- Closes the underside of an aluminium vacuum body, 284 x 130 mm, and carries 58 loose valve balls of 6 mm.
- Each ball sits in a 6.7 mm pocket. Air must flow up past it freely, and the ball must not block its own inlet.
- 6.5 mm from each pocket's centre, lengthways and always toward the same end, is a 2.5 mm bypass hole. It may pass only 4 to 5 l/min at -40 kPa.
- Pockets: five rows 23 mm apart, with 12, 11, 12, 11 and 12 at 23 mm pitch, centred on the body.
- Two 3 mm pins in the body stand 136 mm either side of centre and 23 mm off the centreline, both on the same side: the left, seen from above with the bypass holes ahead of their pockets.
- A foam pad is stuck below and peeled off when worn; this piece must stay behind.
- It is itself replaced now and then.
- 300 a year.

Two flows decide the holes. Under each ball are three 2 mm holes on a 4.4 mm circle. Their 9.4 mm² exceeds the 7.0 mm² gap between ball and pocket, so the film isn't the throttle. The ball rests on the web in the middle and leaves all three open.

Under each bypass is one 0.8 mm hole: 0.50 mm² × 258 m/s × 0.6 gives about 4.7 l/min at -40 kPa.

PET sheet of 0.5 mm is stiff enough to carry the balls and holds small holes cleanly. With 232 air holes, 58 of them only 0.8 mm, it is laser cut; a steel-rule die can't punch those. The adhesive is strong, so the pad peels off first, and it is left out under the balls.

One pin gets a 3.2 mm round hole, the other a 5 mm slot that takes up length errors. The film ends flush with the body, so no free edge can lift.

The model, in CadQuery:

```python
"""Valve film, drawn as it lies under the body. Self-adhesive on its upper face, at z = FILM_T, but dry under the balls. It ends with the body, so it has no free end to lift."""

import math

import cadquery as cq

FACE_W = 130
PAD_R = 1
FILM_T = 0.5
CELL_PITCH = 23
CELL_ROWS, CELLS_IN_ROW = 5, 12  # every other row has one cell less
ORIFICE_D, ORIFICE_PCD, ORIFICES = 2, 4.4, 3  # the film's holes under each pocket, with the ball resting between them
BLEED_D, BYPASS_X = 0.8, 6.5  # the film's restrictor under the bypass hole, which stands beside each pocket
PIN_SPAN = 272
PIN_HOLE = 3.2
PIN_SLOT = 5
BODY_L = 284
ROW_XS = [(row - (CELL_ROWS - 1) / 2) * CELL_PITCH for row in range(CELL_ROWS)]
CELLS = [((k - (CELLS_IN_ROW - row % 2 - 1) / 2) * CELL_PITCH, x) for row, x in enumerate(ROW_XS) for k in range(CELLS_IN_ROW - row % 2)]  # along, across
BYPASSES = [(along + BYPASS_X, across) for along, across in CELLS]
PINS = [(end * PIN_SPAN / 2, ROW_XS[-2]) for end in (-1, 1)]

ORIFICE_ANGLES = [math.pi + k * 2 * math.pi / ORIFICES for k in range(ORIFICES)]
ORIFICE_POINTS = [
    (along + ORIFICE_PCD / 2 * math.cos(a), across + ORIFICE_PCD / 2 * math.sin(a))
    for along, across in CELLS
    for a in ORIFICE_ANGLES
]

film = (
    cq.Workplane("XY")
    .rect(BODY_L, FACE_W)
    .extrude(FILM_T)
    .edges("|Z")
    .fillet(PAD_R)
    .faces(">Z")
    .workplane(origin=(0, 0, FILM_T))
    .pushPoints(ORIFICE_POINTS)
    .hole(ORIFICE_D)
    .pushPoints(BYPASSES)
    .hole(BLEED_D)
    .pushPoints(PINS[:1])
    .hole(PIN_HOLE)
    .pushPoints(PINS[1:])
    .slot2D(PIN_SLOT, PIN_HOLE)
    .cutThruAll()
)

result = film
```
